Two of these plates, 30 mm apart, hold the 20 mm rear pin of a hydraulic cylinder on the front of a welded steel hull. Taking the pin's axis as datum, the hull's vertical front wall is 60 mm behind it; 26 mm below pin height that wall bends back into a slope that rises rearward at 30 degrees. The cylinder lifts a working head by pulling forward, at anything from 30 degrees below level to 3 above, with up to 15.8 kN shared by the two plates. It works in sludge and water, within reach of hands. With two cylinders on each machine, 240 plates are needed a year.

Each plate sees 7.9 kN. The worst direction is 30 degrees down, which bends the plate as well as pulling it. I use 10 mm S355, laser-cut and welded to the hull edge-on.

The root grips the bend from both sides: 42 mm down the wall and 48 mm up the slope. At the wall the plate is then about 77 mm deep. Pull and bending together give about 52 MPa there, well under the steel's 355. Round the pin the plate has a radius of 25 mm, which leaves 15 mm of steel beside the hole, and the pin bears with 7,900 / (20 x 10) = 40 MPa.

Welding moves plates, so the laser cuts the hole at only 18 mm, and it is bored and reamed to the program's 20 mm in line with its mate's afterwards. The blank is tumbled first to take the edge off for hands.

CAD program (FreeCAD, mm):

```python
"""Cylinder bracket."""

import FreeCAD as App
import Part
from FreeCAD import Vector
from math import acos, atan2, cos, degrees, hypot, radians, sin

EAVES_Z = 462
SLOPE = 30
PIN_D = 20
CHEEK_T = 10
CHEEK_R = 25
REAR_PIN = (-60, 488)


def polar(radius, angle, centre=(0, 0)):
    return centre[0] + radius * cos(radians(angle)), centre[1] + radius * sin(radians(angle))


def ear(radius, *corners):
    """An outline that leaves a circle round the origin, runs anticlockwise through the corners and returns."""
    leave, meet = (degrees(atan2(y, x) + way * acos(radius / hypot(x, y))) for (x, y), way in ((corners[0], -1), (corners[-1], 1)))
    points = [Vector(*p) for p in (polar(radius, leave), *corners, polar(radius, meet))]
    middle = Vector(*polar(radius, meet + (leave - meet) % 360 / 2))
    arc = Part.Arc(points[-1], middle, points[0]).toShape()
    return Part.Face(Part.Wire(Part.makePolygon(points).Edges + [arc]))


wall, eaves = -REAR_PIN[0], EAVES_Z - REAR_PIN[1]
cheek = ear(CHEEK_R, (wall, eaves - 42), (wall, eaves), polar(48, SLOPE, (wall, eaves)))
part = cheek.extrude(Vector(0, 0, CHEEK_T))
part = part.cut(Part.makeCylinder(PIN_D / 2, CHEEK_T))

result = part
Part.show(result)
```
